The upper edge of a conical lamp shade needs a hoop to keep it round. Take the shade's lower rim as z = 0, on its axis; the finished upper rim is at z = 150.

The hoop sits inside a thin plastic cone and is glued to it. The cone's inner radius is 149.5 mm at z = 0 and shrinks by 0.414 mm per mm of height. A cloth band 0.4 mm thick is folded over the hoop and forms the finished rim. Three 3 mm steel wires, 120° apart, come up along the cone's inner face and are welded to the hoop from below. They carry the whole shade.

People steady the shade by this edge. A 60 W bulb burns inside. The band hides the hoop, but the three wires can be seen from above through the open top. Yearly need: 3,000.

A round section suits this edge: cloth folds over it without a crease, and it touches the sloping cone along a clean line for the glue. The hoop is 3 mm low-carbon steel wire, the same thickness as the three supports, so both sides of each resistance weld heat alike.

Its centre line lies at z = 148.1. With half the wire and 0.4 mm of cloth above it, the finished rim comes to 150 mm. At that height the cone's slope puts the centre line on a radius of 86.5 mm, where the wire just touches the plastic.

The wire is rolled to a hoop from about 544 mm of length and its ends are butt welded, which leaves no overlap to show as a lump under the band. White powder coating follows the welding. It must be done before the plastic is glued on, since neither welding nor curing heat may reach it.

The model, in CadQuery:

```python
"""Top ring, drawn with its centre line at z = 0; in the shade it lies at z = 148.1."""

from math import cos, radians, tan
import cadquery as cq

SHADE_H = 150
SHADE_R = 149.5
SLOPE = 22.5
CLOTH_T = 0.4
WIRE_D = 3
RING_Z = (CLOTH_T + WIRE_D / 2, SHADE_H - CLOTH_T - WIRE_D / 2)


def cone(z, off=0):
    """Radius at height z of the cone that lies `off` outside the backing's inner face."""
    return SHADE_R - z * tan(radians(SLOPE)) + off / cos(radians(SLOPE))


z = RING_Z[1]

# drawn closed; the hoop's ends are butt welded
hoop = (
    cq.Workplane("XZ")
    .moveTo(cone(z, -WIRE_D / 2), 0)
    .circle(WIRE_D / 2)
    .revolve(360, (0, 0, 0), (0, 1, 0))
)

result = hoop
```
